- Upper link of a two-blade folding propeller. It holds the tops of the two blade pivots, while a hub holds their lower ends.
- Pivots: 36 mm either side of the rotor's axis. Each is a 20.5 mm bush clamped by an M6 screw from above.
- Two pillars on the hub also support the link from below, level with the bushes. They reach from 14.9 to 19.9 mm from the axis and are 15 mm wide.
- A wave spring, 27 mm outside, presses up against the link round each bush.
- At 4,200 rpm each blade pulls outward with 4.2 kN, half of it on this part.
- Outdoors, in rain and spray. 800 a year.
- Weight matters, since it spins.

The link works in tension: 2.1 kN at each end, pulling apart. I make it a flat bar with two eyes, profiled from 7075-T6 and faced to 4 mm. At 800 a year this needs no special tool.

The eyes are 30 mm across, so each wave spring of 27 mm bears fully on metal. Between them the bar narrows to 15 mm, the width of the pillars. That waist is the weakest section: 2,100 / (15 × 4) = 35 MPa. Through an eye, 23.8 mm of width remains beside the hole, so the stress there is lower on average. Fillets of 14 mm lead from waist to eyes, which keeps the stress from peaking under a load that returns with every flight.

The holes are 6.2 mm, close on the M6 screws, so the pivots stay 72 mm apart. The part is tumbled and anodised.

CAD program (CadQuery, mm):

```python
"""Propeller strap."""

import cadquery as cq

PIVOT_R = 36
ROOT_END_R = 16
STRAP_T = 4
PILLAR = (5, 15)

pivots = [(-PIVOT_R, 0), (PIVOT_R, 0)]

strap = (
    cq.Workplane("XY")
    .rect(2 * PIVOT_R, PILLAR[1])
    .extrude(STRAP_T)
    .union(cq.Workplane("XY").pushPoints(pivots).circle(ROOT_END_R - 1).extrude(STRAP_T))
)
strap = (
    strap.edges("|Z")
    .filter(lambda e: abs(abs(e.Center().y) - PILLAR[1] / 2) < 0.01)
    .fillet(14)
)
strap = (
    strap.faces(">Z")
    .workplane(origin=(0, 0, STRAP_T))
    .pushPoints(pivots)
    .hole(2 * 3.1)
)

result = strap
```
